A drone's plastic motor pod is moulded onto one end of this part, and the other end is fixed in the arm's tube, of 36 mm diameter and 34.4 mm bore. The tube rises at 22° and ends 70 mm short of the rotor's axis, 39 mm below the pod's rim; the pod's round hollow has a radius of about 47 mm there and must stay clear, and its wall wraps the outside of this part up to the tube's diameter. Power leads pass through with a rubber bung 29.8 mm across, the rotor pulls up with 80 N, rain and salt reach the joint, and a year's output takes 720.

Plastic moulded straight onto a thin tube would need the whole arm in the mould. A short metal sleeve goes in instead, and joins the arm later.

It is turned from 6061 tube with a 30 mm bore, which fits the bung. The tail is 34.2 mm across and reaches 24 mm into the arm, with 0.1 mm of glue all round. Two 3.1 mm rivet holes on the underside back up the bond.

The nose is 32.4 mm across, thinner than the tail so that the plastic has room within the tube's diameter, and is knurled for grip. Its end is milled to a saddle that matches the pod's hollow: it closes against the mould's core, so plastic can't flood the bore. With the 22° tilt, the nose reaches about 31 mm on top and 18 mm below.

Bending is 80 N x 70 mm = 5.6 N m. The nose's 885 mm³ sees 6 MPa, so a 1.2 mm wall is plenty in flight.

It isn't in the mould. Plastic at some 40 MPa would squeeze an empty nose with 40 x 16.2 / 1.2 = 540 MPa, and 6061-T6 yields at about 275 MPa. So a close-fitting steel pin must fill the bore while the pod is moulded, its end cut to meet the core; it is drawn out through the tail.

The part in CadQuery (millimetres):

```python
"""Ferrule. The pod is moulded round its knurled nose, whose saddle shuts on the core; its tail is bonded and riveted into the arm.

The origin is on the tube's axis at its end; z runs along the tube into the pod, and +y is the upper side.
"""

import math
import cadquery as cq

ROTOR_R = 800
LEAD_IN = 0.5
RIVET_HOLE = 3.1
BODY_GRIP = 3.2
SEAT_R = 322
FLANGE_T = 5
TAIL_D = 34.2
ARM_D = 36
ARM_ROOT_L, ARM_BEND_R, ARM_RISE, ARM_TIP_L = 70, 760, 22, 52
POD_RIM_Z = 114
POD_H = 63
POD_RIM_D = 99
POD_WALL = 1.8
DRAFT = 0.75
FERRULE_TAIL = 24
FERRULE_NOSE = 36
FERRULE_NOSE_D = 32.4
FERRULE_STEP = 1.5
FERRULE_BORE = 30
TIP_RIVET_Z, TIP_RIVET_ANGLES = -12, (-30, 30)  # two rivets under the tube back up the ferrule's bond
ARM_START = SEAT_R + FLANGE_T
POD_ROOM_R = POD_RIM_D / 2 - POD_WALL


def sin(degrees):
    return math.sin(math.radians(degrees))


def cos(degrees):
    return math.cos(math.radians(degrees))


ARM_END = (ARM_START + ARM_ROOT_L + ARM_BEND_R * sin(ARM_RISE) + ARM_TIP_L * cos(ARM_RISE),
           ARM_BEND_R * (1 - cos(ARM_RISE)) + ARM_TIP_L * sin(ARM_RISE))
NECK = cq.Plane(origin=(ARM_END[0] - ROTOR_R, 0, ARM_END[1] - POD_RIM_Z), xDir=(0, 1, 0), normal=(cos(ARM_RISE), 0, sin(ARM_RISE)))  # the tube's end, from the pod


def turned(*outline):
    """A solid of revolution about z, from points (r, z)."""
    return cq.Workplane("XZ").polyline(outline).close().revolve(360, (0, 0, 0), (0, 1, 0))


def ferrule_outline(bore=FERRULE_BORE):
    tail, nose = TAIL_D / 2, FERRULE_NOSE_D / 2
    return [(bore / 2, -FERRULE_TAIL), (tail - LEAD_IN, -FERRULE_TAIL), (tail, LEAD_IN - FERRULE_TAIL), (tail, FERRULE_STEP), (nose, FERRULE_STEP + 1.5), (nose, FERRULE_NOSE), (bore / 2, FERRULE_NOSE)]


room = turned((0, 0), (POD_ROOM_R, 0), (POD_ROOM_R - POD_H * sin(DRAFT), -POD_H), (0, -POD_H))
room = cq.Workplane(obj=room.val().moved(cq.Location(NECK).inverse))

ferrule = turned(*ferrule_outline()).cut(room)
for angle in TIP_RIVET_ANGLES:
    rivet_hole = (
        cq.Workplane("YZ", origin=(ARM_D / 2, 0, TIP_RIVET_Z))
        .circle(RIVET_HOLE / 2)
        .extrude(3 * BODY_GRIP / 2, both=True)
        .rotate((0, 0, 0), (0, 0, 1), angle - 90)
    )
    ferrule = ferrule.cut(rivet_hole)

result = ferrule
```
